- Presses a milk pitcher's strap handle into its holder on a robot hand, and frees it by hand for washing.
- Datum: the thumb screw's axis, in the plane of the handle's face toward the pitcher; y points away from the handle.
- Thumb screw: M5 with a 20 mm head, threaded into the holder. Hand tight it pulls about 500 N.
- Handle: steel strap, 16 mm wide and 1.5 mm thick, from y = −21 to −5, lying in a groove. A 3 mm pin stands 1.2 mm up from the groove's floor, in a hole in the strap, and ends 0.3 mm below the datum plane. The handle is lifted off it to come out toward −y.
- Holder: 22 mm wide, y = −28 to 18. A heel from y = 15 to 18 is level with the datum plane; the rest lies 0.5 mm lower.
- The pitcher's wall is 21.5 mm above the plane.
- Washed often, with milk and hot water.
- 200 a year.

The screw stands between handle and heel, so a plain bar works as a strap clamp: one end on the handle, the tail on the heel. The 0.5 mm step in the holder keeps it from touching anywhere else.

The bar is 38 mm long and 16 mm wide. It covers 15 mm of the strap and ends flush with the heel. Its hole, 5.5 mm, is 1 mm off the middle. With levers of 12.5 and 16.5 mm the handle gets 284 N of the screw's 500. At the hole that bends the bar by 284 × 12.5 / 43.8 = 81 MPa at 5 mm thickness, well within 6061-T6. Bar and screw head together stand 9 mm high, clear of the pitcher.

At 200 a year it is milled from flat bar, with 3 mm corner radii, then tumbled and painted so that it is smooth to the hand.

The model, in CadQuery:

```python
"""Handle clamp. A strap clamp. The origin is the middle of its underside; the thumb screw's axis, the brief's datum, stands at y = 1.
Three turns of the thumb screw free it by 2.4 mm, and the pitcher's handle comes off its pin and out toward -y."""

import cadquery as cq

CLEARANCE = {2.5: 2.9, 3: 3.4, 4: 4.5, 5: 5.5, 6: 6.6, 8: 9}
SADDLE = (22, 46)
SADDLE_RIM = 3
CLAMP_BAR = (16, 38, 5)
THUMB_SCREW = 5
THUMB_SCREW_AT = 5

CLAMP_AT = (SADDLE[1] - CLAMP_BAR[1]) / 2

result = (
    cq.Workplane("XY")
    .box(*CLAMP_BAR, centered=(True, True, False))
    .edges("|Z")
    .fillet(SADDLE_RIM)
    .faces(">Z")
    .workplane(origin=(0, THUMB_SCREW_AT - CLAMP_AT, CLAMP_BAR[2]))
    .hole(CLEARANCE[THUMB_SCREW])
)
```
